At each end of the robot, two upright coil springs need a floor to stand on, between two upright frame plates whose facing sides are 59 mm apart.

Datum: the floor's upper face, midway between the plates, on the robot's centreline; x runs across the robot.
- Springs at x = ±45. Each stands on a plastic seat 40 mm across, held by a 4 mm rivet on the spring's axis.
- Both plates have 4.2 mm rivet holes at x = ±45, 19.5 mm below the datum.
- Damper eyes begin at x = ±75 and must stay free.

Each spring presses down with 410 N at rest and up to 800 N on the hardest bump. Expect road spray, salt and -30 to +55 °C. We need 2,000 a year.

Two springs push straight down between two plates, so the natural shape is a channel with its web on top and its flanges against the plates. It is laser-cut from 3 mm 5052 aluminium, bent twice and powder-coated against salt. No dedicated tool is needed.

The outside width is the plates' 59 mm. With 4 mm inner bend radii the web stays flat over 59 - 2 x 7 = 45 mm, enough for the 40 mm seats. A length of 140 mm leaves 5 mm beyond each seat and 5 mm to the damper eyes.

The flanges are 28 mm deep and riveted right below each spring's axis, so the load doesn't bend the channel lengthwise. Each rivet takes 800 / 2 = 400 N, about 32 MPa in a 4 mm shank. The web has a 4.2 mm hole on each spring's axis for the seat's rivet.

The part in CadQuery (millimetres):

```python
"""Spring bridge. Heights count from the ground: the brief's datum lies at (0, 0, 195)."""

import cadquery as cq

T, BEND_R, FLANGE, FLANGE_HOLE = 3.04, 4, 28, 19.5  # base frame
RIVET_HOLE = 4.2
CRADLE = 29.5
SPRING_X = 45
SPRING_FLOOR = 195
SPRING_RIVETS = [(s * SPRING_X, SPRING_FLOOR - FLANGE_HOLE) for s in (-1, 1)]


def make_spring_bridge():
    base = cq.Workplane("XY", origin=(0, 0, SPRING_FLOOR - FLANGE))
    inside = (
        base.box(140, 2 * (CRADLE - T), FLANGE - T, centered=(True, True, False))
        .edges("|X and >Z")
        .fillet(BEND_R)
    )
    flange_holes = (
        cq.Workplane("XZ")
        .pushPoints(SPRING_RIVETS)
        .circle(RIVET_HOLE / 2)
        .extrude(40, both=True)
    )
    return (
        base.box(140, 2 * CRADLE, FLANGE, centered=(True, True, False))
        .edges("|X and >Z")
        .fillet(BEND_R + T)
        .cut(inside)
        .cut(flange_holes)
        .copyWorkplane(cq.Workplane("XY", origin=(0, 0, SPRING_FLOOR)))
        .pushPoints([(x, 0) for x, _ in SPRING_RIVETS])
        .hole(RIVET_HOLE, T)
    )


result = make_spring_bridge()
```
